- Seals a thin sheet cover, 665 × 90 mm and 1.5 mm thick, onto the open front of a robot arm.
- Datum: the arm's centreline, and x = 0 at the cover's lower end.
- Land under it: 6 mm wide along both sides, 8 mm wide across both ends, flush with the cover's edge.
- M3 screws: 24 along each side at y = ±42, from x = 5 in steps of 28.5 mm; three more across each end, at y = -21, 0 and 21.
- The land is milled, but crosses joints between separate plates.
- Must hold out 1 m of water, and open and close again for service.
- -20 to 60 °C, hosed down with decontaminant.
- 25 a year.

The sheet cover is soft between its screws, so the rubber must follow it without much force. EPDM 1.5 mm thick, squeezed by a fifth to 1.2 mm, takes up small steps where the plates meet. It stays elastic in the cold and stands washing.

The outline follows the land: a frame 6 mm wide at the sides and 8 mm at the ends. Inside corners have a 1 mm radius, so they do not start a tear.

The 54 holes are 2.9 mm for M3 screws. The rubber hugs each thread, which seals it and holds the gasket in place while the cover goes on. At least 1.5 mm of rubber remains on each side of a hole.

Laser cutting needs no die, which suits 25 a year. One piece has no joints to leak.

The model, in OpenSCAD:

```openscad
// Front gasket. Here x = 0 lies 59 mm up the arm from the cover's lower end.

$fn = 96;

COVER_GASKET_T = 1.5;
HALF = 39;
PLATE_T = 6;
WALL_T = 8;
UPPER_ENDS = [-59, 606];
UPPER_PITCH = 28.5;
FRONT_ROW = [for (k = [0:23]) -54 + UPPER_PITCH * k];

GASKET_HOLE = 2.9;
OPENING_R = 1;

// The cover screws across the end of a link, between the two rows.
function cross_screws(half, count) =
    [for (k = [0:count - 1]) (2 * half + PLATE_T) * ((k + 1) / (count + 1) - 0.5)];

function cover_screws(row, half, across) = concat(
    [for (x = row, s = [1, -1]) [x, s * (half + PLATE_T / 2)]],
    [for (x = [row[0], row[len(row) - 1]], y = cross_screws(half, across)) [x, y]]
);

FRONT_SCREWS = cover_screws(FRONT_ROW, HALF, 3);

module span(x0, x1, half) {
    translate([x0, -half])
        square([x1 - x0, 2 * half]);
}

module link_gasket(x0, x1, half, screws) {
    linear_extrude(height = COVER_GASKET_T)
        difference() {
            span(x0, x1, half + PLATE_T);
            offset(r = OPENING_R)
                offset(delta = -OPENING_R)
                    span(x0 + WALL_T, x1 - WALL_T, half);
            for (spot = screws)
                translate(spot)
                    circle(d = GASKET_HOLE);
        }
}

link_gasket(UPPER_ENDS[0], UPPER_ENDS[1], HALF, FRONT_SCREWS);
```
